The flooded hull of a tracked pool cleaner carries every other unit. Datum: x (travel) and y (across) from the pump axis, z from the pool floor.
- Two 84 mm rollers turn at x ±147.6, z 42.
- Each side plate has six sockets for 9 mm pegs that end at y ±190: x ±37.6, z 33; x ±74, z 48; x ±60, z 97. Guide rollers turn on the lowest two, between y 152 and 181.5.
- The motor unit stands at z 53 on x ±47.5, y -88 and 36. Its drive leaves through the -y wall at x 0, z 42, in a 28 mm snout that the wall centres.
- Two filters land at z 31 over intakes from x 69.5 to 86.5, y ±102. Each has 3 mm side rails at x ±84, reaching y ±125. Suction bows their long walls outward.
- In each intake a sprung rim slides 6 mm, held by two M4 screws that turn in the hull at x ±53.5, y ±70.
- The shell lands at z 173, with screws at x ±136, y ±32 and ±90.
- A cable clamp on the -y wall, at z 164.5, pulls with 150 N. The cable's 25 mm inner plug passes the wall behind it; from the clamp the cable falls toward a grommet in the shell, at x -111.
- Water drains when the robot is lifted out. Rubber flaps on the outside, 28 × 24 mm, shut the drains while the pump draws.
- 20,000 a year.

Everything hangs on one part, so I make it a single open tub, moulded in ABS with 3 mm walls. At this volume one tool with two slides is worth more than joining walls that must agree on six pegs a side.

The end walls lean out 0.19 mm per mm of height. They clear the rollers at the foot and give the filters depth above. The pegs stand on thicker bosses as far as y 152, which also stop the guide rollers.

Each filter rail runs between two ribs with ramps 7 mm wide and 10 mm high. The inner rib is taller, so it centres the foot before the outer one leads the rail in. Further ribs on the end walls and beside the intakes back the filter's long walls against suction, with 0.15 mm of play near the foot.

Ledges at z 173 take the shell's screws. The cable seat is a ribbed trough moulded on the wall, so the pull goes straight into the hull. Four 20 × 10 mm ports low in the side walls drain it.

The part in build123d (millimetres):

```python
"""Chassis.

What stands on a side wall is built along its own z, which counts out from the middle plane, y = 0;
such a distance is called a station. A cassette is a filter, and its door is its floor.
"""

import math
from functools import cache
from build123d import *

DRAFT = 0.6  # degrees, on every moulded wall
SLOPE = math.tan(math.radians(DRAFT))
WALL = 3
THIN = 2.5
ROOT_R, SMALL_ROOT_R = 1.2, 0.8  # inside corners of mouldings; the second in thin walls, and where a neighbour runs close
SMALL_SCREW, BODY_SCREW, PLATE_SCREW = 2.9, 3.5, 4.2  # thread-forming, A4 stainless
PILOT = {SMALL_SCREW: 2.35, BODY_SCREW: 2.85, PLATE_SCREW: 3.45}
CLEAR = {SMALL_SCREW: 3.3, BODY_SCREW: 4, PLATE_SCREW: 4.7, 4: 4.5}
BOSS = {SMALL_SCREW: 6.4, BODY_SCREW: 7.6, PLATE_SCREW: 8.8}
SHELF_Z = 176
WELL_HALF = 126.5
SHELL_SCREWS = [(sx * 136, y) for sx in (1, -1) for y in (-90, -32, 32, 90)]
CASSETTE_HALF = 123
FOOT_Z = 31
FOOT_IN = 60
FOOT_OUT = 94
BACK_SLOPE = 0.19  # the outer face leans out over the roller
SEAM_Z = 229
WINDOWS = (6, 3)
WINDOW_FIELD = 226
WINDOW_BAR = 4.4
SHOE = ([(75, 61), (108, 92)], 0.8)
HEEL_LIP = (35, 38.5, 1.3)
RAIL_X, RAIL_WIDTH, RAIL_OUT, RAIL_Z = 84, 3, 125, (41, 165)
CHANNEL_TOPS, CHANNEL_RIB, CHANNEL_LEAD = (74, 60), 2.2, (7, 10)  # inner and outer rib; width and height of the ramp on each
SCREW_POSTS, REST_POSTS = [[(sx * x, z) for sx in (1, -1)] for x, z in ((74, 48), (60, 97))]
PEG_D = 9
PEG_END = 190
PEG_THREAD = (138, 172)
GUIDE_ROOM = (152, 181.5)
AXLE_Z = 42
TRACK_R = 32
RIB_R = 2
GUIDE_D = 42
GUIDES = [(sx * 37.6, AXLE_Z - TRACK_R + RIB_R + GUIDE_D / 2) for sx in (1, -1)]
FLOOR_Z, CHASSIS_HALF, CHASSIS_END, CHASSIS_CORNER, LEDGE_END = 14, 134.5, 99.6, 8, 141
CHASSIS_RIM = [(0, 236), (52, 236), (78, 230), (102, 212), (119.5, 190), (121, SHELF_Z - WALL), (150, SHELF_Z - WALL)]  # its step leans 5 degrees
INTAKE_X = (69.5, 86.5)
INTAKE_HALF = 102
ADJUSTER_X = 53.5
ADJUSTER_Y = 70
ADJUSTER_SEAT = 24
ADJUSTER_TOP = 36
ADJUSTERS = [(ADJUSTER_X, sy * ADJUSTER_Y) for sy in (-1, 1)]
DRAIN_AT, DRAIN_SLOT, DRAIN_SEAT, DRAIN_FLAP, DRAIN_STUD, DRAIN_STUDS = (68, 25), (20, 10), 135.5, (28, 24, 1), 3.6, [(-8, 11), (8, 11)]
CABLE_D = 13
CLAMP_Z, CLAMP_FACE, CLAMP_FALL = 164.5, 144, 7.5  # the cable lies in the clamp's joint face, and falls so many degrees toward the grommet
CABLE_PORT, CLAMP_END, CLAMP_RIBS, CLAMP_BORE = (-34, 1, 14.2), -66, (-44, -54), 11.4  # the port passes the inner plug; the end wall is a third rib
CLAMP_SCREWS = [(-54, 12.5), (-54, -12.5), (6.5, 0)]
STEADY_Y, STEADY_GAP = 117, 0.45
STAY_THICK, STAY_PLAY = 2.2, (0.15, 0.6)  # ribs that hold a cassette's walls in against the suction; play at the door, and at the top
BACK_STAYS, BACK_STAY_Z, BACK_STAY_TAPER = 5, (150, 160), 5  # count; where they start and end their run-out; degrees on each flank
FRONT_STAYS, FRONT_STAY_X, FRONT_STAY_Z, FRONT_STAY_LEAD = 4, 54, (33, 39), 3  # count; free edge; foot, top and width of the ramp
SIDE_SCREWS = [(sx * 47.5, y) for sx in (1, -1) for y in (-88, -28, 36)]
BOX_FEET = [(x, y) for x, y in SIDE_SCREWS if y != -28]
FOOT_SEAT = 53
SEAL_SEAT = 22
SNOUT_END = 152


def cone(d0, d1, z0, z1):
    """Round about z: d0 across at z0, d1 at z1."""
    if z1 < z0:
        return cone(d1, d0, z1, z0)
    base = Plane.XY.offset(z0)
    return Solid.make_cylinder(d0 / 2, z1 - z0, base) if d0 == d1 else Solid.make_cone(d0 / 2, d1 / 2, z1 - z0, base)


def rod(d, z0, z1):
    return cone(d, d, z0, z1)


def peg(d, root, tip):
    """A boss or a cored hole, d across at its root and drafted toward its tip."""
    return cone(d, d - 2 * SLOPE * abs(tip - root), root, tip)


def stem(d, root, tip):
    """The same, d across at its tip."""
    return cone(d + 2 * SLOPE * abs(tip - root), d, root, tip)


def block(x0, x1, y0, y1, z0, z1):
    return Solid.make_box(abs(x1 - x0), abs(y1 - y0), abs(z1 - z0), Plane((min(x0, x1), min(y0, y1), min(z0, z1))))


def frame(x0, x1, y0, y1, corner, z, grow=0):
    """A level rectangle with round corners."""
    with BuildSketch(Plane.XY.offset(z)) as outline:
        with Locations(((x0 + x1) / 2, (y0 + y1) / 2)):
            if corner:
                RectangleRounded(x1 - x0 + 2 * grow, y1 - y0 + 2 * grow, max(corner + grow, 0.3))
            else:
                Rectangle(x1 - x0 + 2 * grow, y1 - y0 + 2 * grow)
    return outline.sketch.wire()


def pad(x0, x1, y0, y1, root, tip, corner=0, grow=0):
    """A rib, pad or pocket, of these sizes at its root and drafted toward its tip."""
    return Solid.make_loft([frame(x0, x1, y0, y1, corner, root, grow), frame(x0, x1, y0, y1, corner, tip, grow - SLOPE * abs(tip - root))], True)


def edges_where(part, test):
    """The edges whose ends and middle all pass a test."""
    return part.edges().filter_by(lambda edge: all(test(edge @ along) for along in (0, 0.5, 1)))


def level_edges(part, z, within=1000):
    """The edges that lie flat at a height, within a distance of the z axis."""
    return edges_where(part, lambda p: abs(p.Z - z) < 0.01 and math.hypot(p.X, p.Y) < within)


def upright(edge):
    return abs((edge % 0).Z) > 0.9


def roots(part, z):
    """Where ribs, bosses and pockets meet the level faces at a height: the inner edges of those faces."""
    return [edge for face in part.faces() if face.is_planar and abs(face.center().Z - z) < 0.01 and abs(face.normal_at().Z) > 0.99 for wire in face.inner_wires() for edge in wire.edges()]


def across(points, half):
    """An outline (x, z) drawn out to both sides of y = 0."""
    return Solid.extrude(Face(Wire.make_polygon([(x, -half, z) for x, z in points])), (0, 2 * half, 0))


def tub(outline, half_width, corner):
    """An outline (x, z) between two leaning sides, with its upright edges rounded."""
    low, top = min(z for _, z in outline), max(z for _, z in outline)
    with BuildPart() as body:
        with BuildSketch(Plane.YZ):
            Polygon(*[(sy * half_width(z), z) for sy, z in ((1, low), (1, top), (-1, top), (-1, low))], align=None)
        extrude(amount=200, both=True)
        add(across(outline, 200), mode=Mode.INTERSECT)
        fillet([edge for edge in body.edges() if abs((edge % 0).Z) > 0.5], corner)
    return body.part


HALF_TURN = Rot(0, 0, 180)
ENDS = [Rot(0, 0, 0), HALF_TURN]  # front and rear
NEAR = Rot(90, 0, 0)  # lays a piece's z toward the near side, its y upward
SIDES = [NEAR, HALF_TURN * NEAR]


def chassis_side(z):
    """Station of the outside of the chassis at a height."""
    return CHASSIS_HALF + SLOPE * (z - FLOOR_Z)


def chassis_tub(inset):
    end = [(CHASSIS_END + BACK_SLOPE * (z - FOOT_Z) - inset, z) for z in (FLOOR_Z + inset, 240 + inset)]
    return tub(end + [(-x, z) for x, z in end[::-1]], lambda z: chassis_side(z) - inset, CHASSIS_CORNER - inset)


def chassis_profile(drop=0):
    rim = [(x - drop, z - drop) for x, z in CHASSIS_RIM[1:]]
    return across([(-x, z) for x, z in rim[::-1]] + rim + [(rim[-1][0], 0), (-rim[-1][0], 0)], 200)


PEGS = GUIDES + SCREW_POSTS + REST_POSTS
PLATE_SCREWS = GUIDES + SCREW_POSTS
CLAMP_PLACE = Pos(0, CLAMP_Z) * Rot(0, 0, CLAMP_FALL)


def cable_groove(d, x0, x1):
    """Along the cable, in the clamp's own frame."""
    return Pos(0, 0, CLAMP_FACE) * Rot(0, 90, 0) * rod(d, x0, x1)


def clamp_outline(grow):
    """The port and the cable's trough, with a margin."""
    x0, x1, half = CABLE_PORT
    with BuildSketch(Plane.XY.offset(CLAMP_FACE)) as outline:
        with Locations(((x0 + x1) / 2, 0)):
            RectangleRounded(x1 - x0 + 2 * grow, 2 * (half + grow), 9 + grow)
        with Locations((CLAMP_END, 0)):
            Rectangle(x0 - CLAMP_END + 5, CABLE_D + 1 + 2 * grow, align=(Align.MIN, Align.CENTER))
    return outline.sketch.face()


def clamp_seat():
    """A frame round the cable's port, and a trough with three saddles"""
    root, half = CHASSIS_HALF, (CABLE_D + 1) / 2
    with BuildPart() as seat:
        extrude(clamp_outline(THIN), amount=root - CLAMP_FACE, taper=-DRAFT)
        with Locations(*CLAMP_SCREWS):
            add(stem(BOSS[BODY_SCREW], root, CLAMP_FACE))
        add(pad(CLAMP_END + 2.4, CABLE_PORT[0] + 9, -half, half, CLAMP_FACE, root) - [pad(x - 1.2, x + 1.2, -12, 12, root, CLAMP_FACE + 1) for x in CLAMP_RIBS], mode=Mode.SUBTRACT)
        add(cable_groove(CLAMP_BORE, CLAMP_END - 1, CABLE_PORT[0]), mode=Mode.SUBTRACT)
    return seat.part


def chassis_ports(near):
    """The holes in one side wall and its pegs, by station."""
    inner, (w, h), (floor, mouth) = CHASSIS_HALF - WALL - 1, DRAIN_SLOT, PEG_THREAD
    ports = [Pos(at) * (stem(CLEAR[PLATE_SCREW], PEG_END + 1, mouth) + peg(PILOT[PLATE_SCREW] + 0.15, mouth, floor)) for at in PLATE_SCREWS]
    ports += [Pos(at) * peg(PEG_D - 3.8, PEG_END + 1, floor) for at in REST_POSTS]
    ports += [Pos(sx * DRAIN_AT[0], DRAIN_AT[1]) * pad(-w / 2, w / 2, -h / 2, h / 2, DRAIN_SEAT + 1, inner, 3) for sx in (1, -1)]
    ports += [Pos(sx * DRAIN_AT[0], DRAIN_AT[1]) * Pos(at) * rod(DRAIN_STUD - 0.1, inner, DRAIN_SEAT + 1) for sx in (1, -1) for at in DRAIN_STUDS]
    if near:
        x0, x1, half = CABLE_PORT
        ports += [Pos(0, AXLE_Z) * rod(SEAL_SEAT + 2 * (WALL + SLOPE * (SNOUT_END - inner) + 0.05), inner, DRAIN_SEAT + 1),
                  CLAMP_PLACE * pad(x0, x1, -half, half, CLAMP_FACE + 1, inner, 9),
                  *[CLAMP_PLACE * Pos(at) * peg(PILOT[BODY_SCREW] + 0.05, CLAMP_FACE + 1, inner) for at in CLAMP_SCREWS]]
    return ports


def channel():
    """Two ribs that take the rail of a cassette: the ramp of the inner one centres its foot, then that of the outer one leads the rail in"""
    low, (inner_top, outer_top), (wide, high) = FLOOR_Z + 1, CHANNEL_TOPS, CHANNEL_LEAD
    grow, gap = SLOPE * (RAIL_Z[0] - low), RAIL_WIDTH / 2 + 0.15
    x0, y0, x1, y1 = RAIL_X - gap, cassette_side(RAIL_Z[0]) + SHOE[1] + 0.3, RAIL_X + gap, RAIL_OUT - 1.8
    ramp = lambda edge, top: across([(edge, top - high), (edge + wide, top), (edge, top)], 200)
    with BuildPart() as inner:  # on the side wall
        add(pad(x0 - CHANNEL_RIB, x0, y0, CHASSIS_HALF - 1, low, inner_top, grow=grow))
        add(Rot(0, 0, 90) * ramp(y0, inner_top), mode=Mode.SUBTRACT)
    with BuildPart() as outer:  # on the end wall
        add(pad(x1, LEDGE_END, y1, y1 + CHANNEL_RIB, low, outer_top, grow=grow))
        add(chassis_tub(WALL / 3), mode=Mode.INTERSECT)
        add(ramp(x1, outer_top), mode=Mode.SUBTRACT)
    return [inner.part, outer.part]


def back_stay():
    """A rib of the end wall, behind a bar of the cassette: it keeps the back wall on the door's lip, and its mesh off the chassis"""
    (near, far), lip, (high, top) = STAY_PLAY, HEEL_LIP[0], BACK_STAY_Z
    wall = lambda z: CHASSIS_END - WALL + BACK_SLOPE * (z - FOOT_Z)
    low, x = FLOOR_Z + WALL, back_face(lip) + near
    with BuildPart() as stay:
        with BuildSketch(Plane((wall(low), 0, low), x_dir=(0, 1, 0), z_dir=(BACK_SLOPE, 0, 1))) as section:
            Trapezoid(STAY_THICK, WALL, 90 - BACK_STAY_TAPER, align=(Align.CENTER, Align.MIN))
            Rectangle(3 * STAY_THICK, 1, align=(Align.CENTER, Align.MAX))
            fillet(section.vertices().group_by(Axis.Y)[1].sort_by(Axis.X)[1:3], SMALL_ROOT_R)
        extrude(amount=top)
        add(across([(x - SLOPE * (lip - low), low), (x, lip), (back_face(high) + far, high), (wall(top), top), (wall(top), low)], 200), mode=Mode.INTERSECT)
    return stay.part


def front_stay():
    """A rib from the collar, whose horn keeps the cassette's flared wall on the door's front edge"""
    (foot, top), under, x, collar = FRONT_STAY_Z, FOOT_Z - 1, FOOT_IN - STAY_PLAY[0], INTAKE_X[0]
    with BuildPart() as stay:
        add(pad(FRONT_STAY_X, collar - 1, -STAY_THICK / 2, STAY_THICK / 2, FLOOR_Z + WALL, top))
        add(across([(x, under), (x - SLOPE * (foot - under), foot), (x - FRONT_STAY_LEAD, top), (collar, top), (collar, under)], 200), mode=Mode.SUBTRACT)
    return stay.part


@cache
def make_chassis():
    floor, rim, (x0, x1), (w, h, _) = FLOOR_Z + WALL, SHELF_Z - WALL, INTAKE_X, DRAIN_FLAP
    with BuildPart() as fittings:  # what stands out of each side wall
        for x, z in PEGS:  # they carry the side plate, and two of them the guide rollers
            add([Pos(x, z) * stem(PEG_D + 2.6, chassis_side(z) - 1, GUIDE_ROOM[0]), Pos(x, z) * peg(PEG_D, GUIDE_ROOM[0], PEG_END)])
        with Locations(*[(sx * DRAIN_AT[0], DRAIN_AT[1]) for sx in (1, -1)]):
            add(block(-w / 2, w / 2, -8, h - 8, CHASSIS_HALF - 1, DRAIN_SEAT))
    bar_pitch = (WINDOW_FIELD + WINDOW_BAR) / WINDOWS[0]
    foot, root, crest = [(CHASSIS_END + BACK_SLOPE * (z - FOOT_Z), z) for z in (rim - 2 * WALL, rim - WALL, rim)]
    on_wall = lambda p, inset=0: abs(abs(p.Y) - chassis_side(p.Z) + inset) < 0.02
    on_end = lambda p: abs(abs(p.X) - CHASSIS_END - BACK_SLOPE * (p.Z - FOOT_Z) + WALL) < 0.3
    with BuildPart() as ledge:  # under the shell
        add(across([foot, root, (LEDGE_END, rim - WALL), (LEDGE_END, rim), (crest[0] - 2, rim)], WELL_HALF + 1))
        fillet(level_edges(ledge.part, rim - WALL).filter_by(Axis.Y).sort_by(Axis.X)[0], ROOT_R)
    with BuildPart() as chassis:
        add(chassis_tub(0))
        add(chassis_tub(WALL), mode=Mode.SUBTRACT)
        fillet(level_edges(chassis.part, floor), WALL / 2)
        add(chassis_profile(), mode=Mode.INTERSECT)
        with Locations(*ENDS):
            add(ledge.part)
            with Locations((0, STEADY_Y), (0, -STEADY_Y)):  # ribs that keep the cassette's latch under its catch
                x = back_face(rim) + STEADY_GAP
                add(across([(x - 0.15, rim - 13), (x, rim), (x + WALL, rim), (x + 1, rim - 13)], 1.1))
            add(pad(x0, x1, -INTAKE_HALF, INTAKE_HALF, floor, FOOT_Z, 3, 2.2))  # collar that the cassette lands on
            add([side for rib in channel() for side in (rib, rib.mirror(Plane.XZ))])
            with GridLocations(0, bar_pitch, 1, FRONT_STAYS):
                add(front_stay())
            with Locations(*ADJUSTERS):
                add([peg(12.8, floor, ADJUSTER_SEAT + 2), peg(8.6, ADJUSTER_SEAT + 2, ADJUSTER_TOP)])
        with Locations(*SHELL_SCREWS):
            add(peg(BOSS[BODY_SCREW], rim - 1, rim - 13))
        with Locations(*SIDES):
            add(fittings.part)
        fillet(edges_where(chassis.part, on_wall).filter_by(lambda edge: edge.is_closed), SMALL_ROOT_R)  # the pegs' roots
        add(NEAR * CLAMP_PLACE * clamp_seat())
        with Locations(*ENDS):
            add(pad(x0, x1, -INTAKE_HALF, INTAKE_HALF, FLOOR_Z - 1, FOOT_Z + 1, 3), mode=Mode.SUBTRACT)
        chamfer(roots(chassis.part, FLOOR_Z), 0.6)  # leads the intake rims in, and clears their roots
        with Locations(*ENDS):
            with Locations(*ADJUSTERS):
                add([peg(8.4, FLOOR_Z - 1, ADJUSTER_SEAT), rod(4, ADJUSTER_SEAT, ADJUSTER_TOP + 1)], mode=Mode.SUBTRACT)  # spring seat, M4
        with Locations(*SHELL_SCREWS):
            add(peg(PILOT[BODY_SCREW], rim + 1, rim - 14), mode=Mode.SUBTRACT)
        with Locations(*BOX_FEET):
            add(peg(13, floor, FOOT_SEAT))
            add([peg(8.4, FLOOR_Z - 1, FOOT_SEAT - WALL), rod(CLEAR[BODY_SCREW], floor, FOOT_SEAT + 1)], mode=Mode.SUBTRACT)
        add([side * port for side in SIDES for port in chassis_ports(side is NEAR)], mode=Mode.SUBTRACT)
        fillet(roots(chassis.part, floor), ROOT_R)
        fillet(edges_where(chassis.part, lambda p: (on_wall(p, WALL) and abs(p.X) < RAIL_X or on_end(p)) and p.Z < CHANNEL_TOPS[0] + 1).filter_by(lambda edge: upright(edge) and edge.length > 20), SMALL_ROOT_R)  # guide ribs
        fillet(edges_where(chassis.part, lambda p: on_wall(p) and abs(p.X) < 5 - CLAMP_END and abs(p.Z - CLAMP_Z) < 30), SMALL_ROOT_R)  # the cable clamp's seat
        with Locations(*ENDS):
            with GridLocations(0, bar_pitch, 1, BACK_STAYS):
                add(back_stay())
    return chassis.part


def back_face(z):
    return FOOT_OUT + BACK_SLOPE * (z - FOOT_Z)


def cassette_side(z):
    return CASSETTE_HALF - SLOPE * (SEAM_Z - z)


result = make_chassis()
```
